An actuator's gearbox is split in the plane of its lead screw, and this is the half away from the motor. Measured along the screw from the rear pin's axis, both halves together hold a 10 mm clevis pin with a 5 mm bracket at zero, a 32 x 10 mm thrust bearing at 27 to 37 mm, the 3 mm flange of the rail's retainer, 36 x 44 mm, at 73.5 to 76.5 mm, with its sleeve of 31.4 x 40 mm from there to 83.5 mm, and a rail that enters at 95 mm, 36 mm deep across the split and 22.3 mm wide, 13.5 of it towards the worm. On the rail's other side lies its plastic cover, which stands out to 13.7 mm from the screw's axis and reaches 12 mm into this half. A cable grip with an 8.2 mm square neck also sits in the split, in the sloping wall 20.9 mm along and 32.8 mm aside, on the worm's side. The other half holds two cable sockets in cradles, 19.7 mm from the worm's axis, and this half keeps their outer ears in. This half alone carries the worm's tip bush, 9 mm across and 8 mm long, square to the split, 50.5 mm along and 21 mm aside. The pin takes 1,500 N either way, shared by the halves. The carriage on the rail takes the same load 36 mm beside the screw, on the worm's side, so the rail also brings an offset moment into the gearbox: 1,500 N x 36 mm = 54 N m at the carriage. Dry rooms; 200,000 a year.

The pin's load has to reach the bearing through a shape with many seats, so I mould it in PA6-GF30. Since the split runs through the screw's axis, the bearing seat is a half-round that leaves the mould freely.

This half's cheek of the fork is 10 mm thick: 750 N / (10 x 10 mm) = 7.5 MPa under the pin. Three ribs, 2.2 mm wide at the root, run from the bearing seat to the rear wall in front of the fork. Walls are 2.6 mm, with 1° of draft outside and 0.6° inside.

A lip of 1.2 x 1.5 mm steps into the other half and locates the seam. Seven 3.5 mm screws sit 11 mm deep in the outer face, so that 25 mm screws reach 11 mm into the other half. Small ribs bite rail and flange by 0.04 mm and yield to oversize ones. The offset moment loads them most with the carriage drawn in, 125 mm from the pin: 54 N m / 125 mm = 432 N sideways at the pin. The flange holds the rail at 75 mm and the front wall at about 92 mm, so the wall takes 432 N x 75 / 17 = 1,900 N and the flange 432 N x 92 / 17 = 2,340 N, half of each in this half. Even if the ribs flatten, the rail then bears on the wall's edge with 950 N / (2 x 15 mm) = 32 MPa, and the flange in its groove with 1,170 N / (3 x 16 mm) = 24 MPa; PA6-GF30 stands about 100 MPa when moist. The bush presses into an 8.94 mm bore.

The part in CadQuery (millimetres):

```python
"""Gearbox cover. x is zero at the rear pin and negative towards the rail, y is zero at the screw and negative towards the worm, and z is zero at the split.
The half is built upward from the split, and mirrored at the end to lie below it."""

import math
import cadquery as cq

MID = 25  # depth of each gearbox half, from the split to its outer face
PIN_HOLE = 10.2  # for 10 mm clevis pins, ISO 2341
FORK_GAP = 6  # between the fork's two cheeks, one on each half
MOTOR_X, CENTRES = -50.5, 21  # motor axis along the rail, and beside the screw
DRAFT, CORE_DRAFT, SHUT_OFF = 1, 0.6, 4  # the last where the halves of a mould shut on each other
BOX_FRONT, BOX_REAR, BOX_SIDE = -95, -16, 25.8
BOX_BELLY = 30.2  # radius about the motor axis
FRONT_SLOPE, REAR_SLOPE = 33, 50
BOX_CORNERS = (5, 5, 4, 7)  # front, front slope, rear slope, rear
BOX_EDGE = 1.5
WALL, RIB = 2.6, 2.2
FLOOR = MID - 2.5  # inner face of each half
CORNER_R, ROOT_R = 1.2, 0.8  # upright inside corners; where walls, ribs and bosses meet a floor
THRUST_RIB, THRUST_RIB_TOP = 8.5, 7
LUG_R, LUG_HALF, LUG_MARK = 15.5, 13, 10
LUG_RIBS = (0, 45, 90, 125, 160, 200, 235, 270, 315)  # on the inner face of each cheek
LIP_W = 1.2
LIP_H = 1.5
SCREW_ROW = 19.8
BOX_SCREWS = [(x, y) for x in (-89, -36, -22.3) for y in (SCREW_ROW, -SCREW_ROW)] + [(-52, -45.3)]
BOX_SCREW_SEAT = 14
BOSS_D = 8
BOSS_CLEAR = 3.8
BOSS_SINK = 7.4
WELL_D, WELL_TOP = BOSS_SINK + 4.2, BOX_SCREW_SEAT - 2.5  # round the screws' heads in the cover
PAD_END, PAD_RIB = -84.5, -88.6  # pads on the rail's lips, which take the carriage's offset moment
GUARD_R = 10.4  # wall that keeps wires and connectors off the worm
CRUSH, CRUSH_W = 0.04, 1.6  # ribs that grip rail and retainer, and yield to an oversize one: bite at nominal size, and width
CRUSH_TIP = 0.8  # the ribs on the rail narrow to this, so that they yield to it and stiffen as they do
GATE_ROOM = (0.7, 2.5)  # deep and high: recess for the vestige of the retainer's gate
CRADLE_R = 19.7
CRADLE_ANGLES = (240, 295)
MOUTH_DEPTH = 0.1  # the leaning outer edge of each notch in the seam, at its top
RELIEF_ALONG = 10  # cable exit along the rear slope
RAIL_END = -76.5
RAIL_BASE, RAIL_EDGE = -13.5, 8.8
RAIL_HALF = 18
RAIL_CORNER = 2.5
COVER_TOP = 13.7
COVER_FAR = -12
CAP_W = 31.4
CAP_D = 40
RETAINER_PLATE = 3
RETAINER_FLANGE = (36, 44)
SEAT_PLAY, RAIL_PLAY = 0.1, 0.25  # round mouldings; round the extrusion, which holds +-0.15 in height and +-0.3 in width
BEARING_X = -37  # front face of the thrust bearing, towards the rail
MAIN_BEARING = (12, 32, 10)
TIP_BUSH, BUSH_FIT = (5, 9, 8), 0.06  # ISO 2795; it backs the worm, and leaves room for the cover's place to stray
RELIEF_NECK = 8
CONNECTOR_W = 6.9


def tan(angle):
    return math.tan(math.radians(angle))


def polar(r, angle, centre=(0, 0)):
    return centre[0] + r * math.cos(math.radians(angle)), centre[1] + r * math.sin(math.radians(angle))


def placed(body, x, y, turn=0):
    """The body turned about z, then moved."""
    return body.rotate((0, 0, 0), (0, 0, 1), turn).translate((x, y, 0))


def outline(*corners):
    """A face through corners (u, v) or (u, v, radius), given anticlockwise."""
    face = cq.Face.makeFromWires(cq.Wire.makePolygon([cq.Vector(c[0], c[1], 0) for c in corners], close=True))
    for u, v, radius in [c for c in corners if len(c) == 3]:
        at = cq.Vector(u, v, 0)
        nearest = min(face.Vertices(), key=lambda vertex: (vertex.Center() - at).Length)
        face = face.fillet2D(radius, [nearest])
    return face


def span(u0, u1, v0, v1, radius=None):
    """A rectangle between its four sides."""
    return outline(*[(u, v, radius) if radius else (u, v) for u, v in ((u0, v0), (u1, v0), (u1, v1), (u0, v1))])


def discs(d, *centres):
    return cq.Compound.makeCompound([
        cq.Face.makeFromWires(cq.Wire.makeCircle(d / 2, cq.Vector(x, y, 0), cq.Vector(0, 0, 1)))
        for x, y in centres or [(0, 0)]
    ])


def grown(face, amount, kind="arc"):
    return cq.Face.makeFromWires(face.outerWire().offset2D(amount, kind)[0])


def drafted(sketch, start, end, angle=CORE_DRAFT):
    """Each face of the sketch drawn along z from start to end, narrowing by its draft."""
    faces = [face.moved(cq.Location((0, 0, start))) for face in sketch.Faces()]
    return cq.Workplane("XY").add(faces).extrude(end - start, taper=angle)


def bores(d, start, end, centres=((0, 0),), angle=CORE_DRAFT):
    """Round holes of diameter d at start, narrowing by their draft towards end."""
    depth = abs(end - start)
    cone = cq.Solid.makeCone(d / 2, d / 2 - depth * tan(angle), depth, cq.Vector(0, 0, start), cq.Vector(0, 0, end - start))
    return cq.Workplane(obj=cq.Compound.makeCompound([cone.moved(cq.Location((x, y, 0))) for x, y in centres]))


def crush_rib(start, end, lead=1.5, width=CRUSH_W, tip=None):
    """Along z, with a lead-in at start. Its foot lies in a wall on -y, and it bites what lies on +y."""
    rib = (
        cq.Workplane("YZ")
        .polyline([(-0.9, start), (-0.5, start), (CRUSH, start + math.copysign(lead, end - start)), (CRUSH, end), (-0.9, end)])
        .close()
        .extrude(width / 2, both=True)
    )
    if tip:
        rib = rib.intersect(
            cq.Workplane("XY", origin=(0, 0, start))
            .polyline([(-tip / 2, CRUSH), (-tip / 2 - 1, CRUSH - 1), (tip / 2 + 1, CRUSH - 1), (tip / 2, CRUSH)])
            .close()
            .extrude(end - start)
        )
    return rib


def spoke_pockets(shape, ribs, corner):
    """The pockets that a hub round the pin hole and radial ribs leave in a shape."""
    spokes = [span(0, 40, -RIB / 2, RIB / 2).moved(cq.Location((0, 0, 0), (0, 0, 1), angle)) for angle in ribs]
    pockets = shape.cut(discs(PIN_HOLE + 2 * RIB), *spokes)
    return cq.Compound.makeCompound([face.fillet2D(corner, face.Vertices()) for face in pockets.Faces()])


MOTOR_AT = (MOTOR_X, -CENTRES)
RELIEF_AT = polar(RELIEF_ALONG, REAR_SLOPE, polar(BOX_BELLY, REAR_SLOPE - 90, MOTOR_AT))


def gearbox_outline(inset=0):
    fx, fy = polar(BOX_BELLY, 270 - FRONT_SLOPE, MOTOR_AT)
    rx, ry = polar(BOX_BELLY, 270 + REAR_SLOPE, MOTOR_AT)
    keel = polar(BOX_BELLY / math.cos(math.radians(FRONT_SLOPE + REAR_SLOPE) / 2), 270 + (REAR_SLOPE - FRONT_SLOPE) / 2, MOTOR_AT)
    face = outline((BOX_FRONT, BOX_SIDE, BOX_CORNERS[0]), (BOX_FRONT, fy + (fx - BOX_FRONT) * tan(FRONT_SLOPE), BOX_CORNERS[1]), (*keel, BOX_BELLY),
                   (BOX_REAR, ry + (BOX_REAR - rx) * tan(REAR_SLOPE), BOX_CORNERS[2]), (BOX_REAR, BOX_SIDE, BOX_CORNERS[3]))
    return grown(face, -inset) if inset else face


def lug_outline(root, rim=0):
    """The lug from its root to its round end, less a rim."""
    r = LUG_R - rim
    wire = (
        cq.Workplane("XY")
        .moveTo(root + rim, -r)
        .lineTo(0, -r)
        .threePointArc((r, 0), (0, r))
        .lineTo(root + rim, r)
        .close()
        .val()
    )
    return cq.Face.makeFromWires(wire)


def saddle(y0, y1, depth, radius, x0, x1, angle=CORE_DRAFT):
    """A drafted notch along x, open toward the seam."""
    lean = (depth + 3) * tan(angle)
    plane = cq.Plane.named("YZ", (x0, 0, 0))
    profile = outline((y0 - lean, -3), (y1 + lean, -3), (y1, depth, 0.5), (y0, depth, radius))
    return cq.Workplane(plane).add(profile.moved(cq.Location(plane))).extrude(x1 - x0)


def notch_mouth(*notches):
    """The outer edge of notches (y0, y1, depth, radius) in a wall that faces -x at x = 0. It leans all round, because the mould's halves shut on each other there."""
    depth = max(notch[2] for notch in notches)
    face, drop = depth * tan(DRAFT), depth + 3
    front, back = face - MOUTH_DEPTH, face + MOUTH_DEPTH
    mouth = saddle(*notches[0], -WALL, WALL, SHUT_OFF)
    for notch in notches[1:]:
        mouth = mouth.union(saddle(*notch, -WALL, WALL, SHUT_OFF))
    return mouth.intersect(
        cq.Workplane("XZ")
        .polyline([(front - drop * tan(SHUT_OFF), -3), (back + drop * tan(CORE_DRAFT), -3), (back, depth), (front, depth)])
        .close()
        .extrude(BOX_SIDE, both=True)
    )


def gearbox_skin():
    """The outside of one half with its cheek of the rear fork, from the seam upward."""
    box = drafted(gearbox_outline(), 0, MID, DRAFT).faces(">Z").edges().fillet(BOX_EDGE)
    cheek = drafted(lug_outline(BOX_REAR - 1.5), FORK_GAP / 2, LUG_HALF, DRAFT).faces(">Z").edges("not <X").fillet(0.6)
    ring = cq.Workplane("XY", origin=(LUG_MARK, 0, LUG_HALF)).circle(2).circle(1.1).extrude(-0.3)  # ring on the cheek
    return box.union(cheek).cut(ring)


def bays(ribs, top, bottom):
    """The room that the wall and these ribs leave between two heights, with its upright corners rounded. The ribs are given at their roots."""
    corner = CORNER_R + (FLOOR - bottom) * tan(CORE_DRAFT)
    centres = gearbox_outline(WALL + FLOOR * tan(CORE_DRAFT) + CORNER_R)  # all places of a cutter of that radius
    for rib in ribs:
        centres = centres.cut(*[grown(face, CORNER_R, "intersection") for face in rib.Faces()]).clean()
    floors = cq.Compound.makeCompound([grown(face, corner) for face in centres.Faces()])
    return drafted(floors, bottom, top, -CORE_DRAFT)  # widens from its floor


def gearbox_half(skin, wells=(), posts=()):
    """Hollows the skin, and leaves the ribs, bosses and seats that both halves share."""
    _, outside, width = MAIN_BEARING
    flange_w = RETAINER_FLANGE[0] / 2 + SEAT_PLAY
    groove = (RAIL_END - SEAT_PLAY, RAIL_END + RETAINER_PLATE + SEAT_PLAY)
    cradle = (BEARING_X - 2.6, BEARING_X + width + 2.6)
    guard = cq.Face.makeFromWires(
        cq.Workplane("XY", origin=(*MOTOR_AT, 0))
        .moveTo(-GUARD_R - 2, 0)
        .threePointArc((0, -GUARD_R - 2), (GUARD_R + 2, 0))
        .threePointArc((GUARD_R + 1, 1), (GUARD_R, 0))
        .threePointArc((0, -GUARD_R), (-GUARD_R, 0))
        .threePointArc((-GUARD_R - 1, 1), (-GUARD_R - 2, 0))
        .close()
        .val()
    )
    ribs = [span(groove[0] - RIB, groove[0], -50, 30), span(groove[0] - 1, groove[1] + RIB, -flange_w - RIB, 30), span(BOX_FRONT, groove[1] + 1, -flange_w - RIB, -flange_w),
            span(cradle[0], BEARING_X + 0.2, -SCREW_ROW, SCREW_ROW), span(BEARING_X + width - 0.2, cradle[1], -outside / 2, outside / 2),
            *[span(cradle[0] + 1, BOX_REAR, y - 1.5, y + 1.5) for y in (outside / 2 + 1, -outside / 2 - 1)],
            span(BOX_FRONT, PAD_END, RAIL_EDGE - 0.3, RAIL_EDGE + WALL + 0.1), span(PAD_RIB, PAD_RIB + WALL, RAIL_EDGE + 1, SCREW_ROW), guard, discs(BOSS_D, *BOX_SCREWS)]
    thrust_ribs = [span(cradle[0] + 1, BOX_REAR, y - RIB / 2, y + RIB / 2) for y in (-THRUST_RIB, 0, THRUST_RIB)]  # lead the thrust from the bearing to the fork
    stiffener = span(groove[1] + 1, cradle[0] + 1, 8, 8 + RIB)

    # the retainer's pockets are drawn at the seam, where they are widest
    flare, gate_flare = FLOOR * tan(CORE_DRAFT), GATE_ROOM[1] * tan(CORE_DRAFT)
    slot = (groove[0] - flare, groove[1] + flare)
    room = (
        bays([*ribs, *thrust_ribs, *wells, stiffener], FLOOR - 3, FLOOR)
        .union(drafted(span(*slot, -flange_w - flare, flange_w + flare), 0, FLOOR))
        .faces(">Z").edges().fillet(ROOT_R)
        .union(bays([*ribs, *thrust_ribs, *wells], WELL_TOP, FLOOR - 3))
        .union(bays([*ribs, *thrust_ribs[::2]], THRUST_RIB_TOP, WELL_TOP))
        .union(bays(ribs, 0, THRUST_RIB_TOP))
        .union(drafted(span(*slot, flange_w + RIB - flare, BOX_SIDE - WALL - 0.3 + flare, ROOT_R + flare), 0, FLOOR))
        .union(drafted(span(*slot, -gate_flare, flange_w + GATE_ROOM[0] + gate_flare), 0, GATE_ROOM[1]))
    )
    for post in posts:
        room = room.cut(post)

    seat = cq.Workplane("YZ", origin=(BEARING_X, 0, 0)).circle(outside / 2 + 0.02).extrude(width + SEAT_PLAY)  # seat of the 6201
    bore = (
        cq.Workplane("XZ", origin=(BEARING_X, 0, 0))
        .polyline([(-4, 0), (-4, outside / 2 - 3.5), (0, outside / 2 - 2.5), (width + 2.7, outside / 2 - 2.5), (width + 5, 0)])
        .close()
        .revolve(360, (0, 0, 0), (1, 0, 0))
    )
    pockets = drafted(spoke_pockets(lug_outline(BOX_REAR - 2, WALL), LUG_RIBS, 1), FORK_GAP / 2, LUG_HALF - 2.6).faces(">Z").edges().fillet(ROOT_R)
    half = (
        skin.cut(room)
        .cut(seat)
        .cut(bore)
        .cut(saddle(-CAP_W / 2 - SEAT_PLAY, CAP_W / 2 + SEAT_PLAY, CAP_D / 2 + SEAT_PLAY, 3, groove[0] - RIB - 0.5, groove[0] + 0.5))
        .cut(saddle(-14.5, 14.5, 18.7, 0.5, groove[1] - 0.5, groove[1] + RIB + 0.2))  # clears the retainer's screws
        .cut(pockets)
        .cut(bores(PIN_HOLE, LUG_HALF, 0, angle=-CORE_DRAFT))
    )
    for side in (1, -1):  # grip the retainer's flange by its edges and both faces
        y = side * RETAINER_FLANGE[0] / 2
        half = half.union(placed(crush_rib(GATE_ROOM[1] + 0.5, FLOOR + 0.5), RAIL_END + RETAINER_PLATE / 2, y, 90 + side * 90))
        for x, turn in ((RAIL_END, -90), (RAIL_END + RETAINER_PLATE, 90)):
            half = half.union(placed(crush_rib(0.5, FLOOR + 0.5, width=1), x, y - side * 1.2, turn))
    return half


RELIEF_WALL = (*RELIEF_AT, REAR_SLOPE + 90)
RELIEF_NOTCH = (-RELIEF_NECK / 2, RELIEF_NECK / 2, RELIEF_NECK / 2, 0.5)


def rail_notches(cover_depth):
    return (RAIL_BASE - RAIL_PLAY, RAIL_EDGE + RAIL_PLAY, RAIL_HALF + RAIL_PLAY, RAIL_CORNER), (0, COVER_TOP + 0.3, cover_depth + 0.3, 0.5)


def seam_mouths(cover_depth):
    return [placed(notch_mouth(*rail_notches(cover_depth)), BOX_FRONT, 0), placed(notch_mouth(RELIEF_NOTCH), *RELIEF_WALL)]


def seam_openings(cover_depth):
    """What passes through the seam: the rail, its cover and the strain relief."""
    return [*[saddle(*notch, BOX_FRONT - 1, PAD_END + 0.5) for notch in rail_notches(cover_depth)],
            placed(saddle(*RELIEF_NOTCH, -WALL, 2 * WALL), *RELIEF_WALL),
            *seam_mouths(cover_depth)]


def rail_grips(cover_depth):
    """Ribs on the rail's base and lips at the front wall. With those on the retainer they take the carriage's offset moment."""
    x, floor = BOX_FRONT + WALL / 2 + 0.2, RAIL_HALF + RAIL_PLAY + 0.5
    on_base, on_lip = crush_rib(LIP_H + 0.5, floor, tip=CRUSH_TIP), crush_rib(cover_depth + 0.6, floor, tip=CRUSH_TIP)
    return [placed(on_base, x, RAIL_BASE), *[placed(on_lip, x + k * 2 * CRUSH_W, RAIL_EDGE, 180) for k in range(2)]]


CRADLES = [(*polar(CRADLE_R, angle, MOTOR_AT), angle) for angle in CRADLE_ANGLES]


def cover_skin():
    return gearbox_skin().cut(bores(BOSS_SINK, MID, BOX_SCREW_SEAT, BOX_SCREWS))


seat, mouth = (TIP_BUSH[1] - BUSH_FIT) / 2, FLOOR - TIP_BUSH[2] - 0.5
root = TIP_BUSH[1] / 2 + 2.4
tip_boss = (  # carries the bush of the worm's tip
    cq.Workplane("XY")
    .add(outline((seat + 0.4, mouth), (root - (FLOOR - mouth) * tan(CORE_DRAFT), mouth), (root, FLOOR, ROOT_R), (root + 1, FLOOR), (root + 1, MID), (seat, MID), (seat, mouth + 0.6)))
    .revolve(360, (0, 0, 0), (0, 1, 0))
    .rotate((0, 0, 0), (1, 0, 0), 90)
)
keeper = drafted(span(CONNECTOR_W / 2 + 0.6, BOX_BELLY - CRADLE_R - 1, -RIB / 2, RIB / 2), MID, -1)  # shuts a socket's outer ear in against its cradle

cover = gearbox_half(cover_skin(), [discs(WELL_D, at) for at in BOX_SCREWS], [placed(tip_boss, *MOTOR_AT), *[placed(keeper, *place) for place in CRADLES]])
lip = cq.Face.makeFromWires(gearbox_outline(WALL - LIP_W).outerWire(), [gearbox_outline(WALL).outerWire()])
cover = cover.union(cq.Workplane("XY").add(lip).extrude(-LIP_H))  # lip
for opening in seam_openings(-COVER_FAR):
    cover = cover.cut(opening)
for grip in rail_grips(-COVER_FAR):
    cover = cover.union(grip)
cover = cover.cut(bores(BOSS_CLEAR, BOX_SCREW_SEAT, 0, BOX_SCREWS, -CORE_DRAFT))

result = cover.mirror("XY")
```
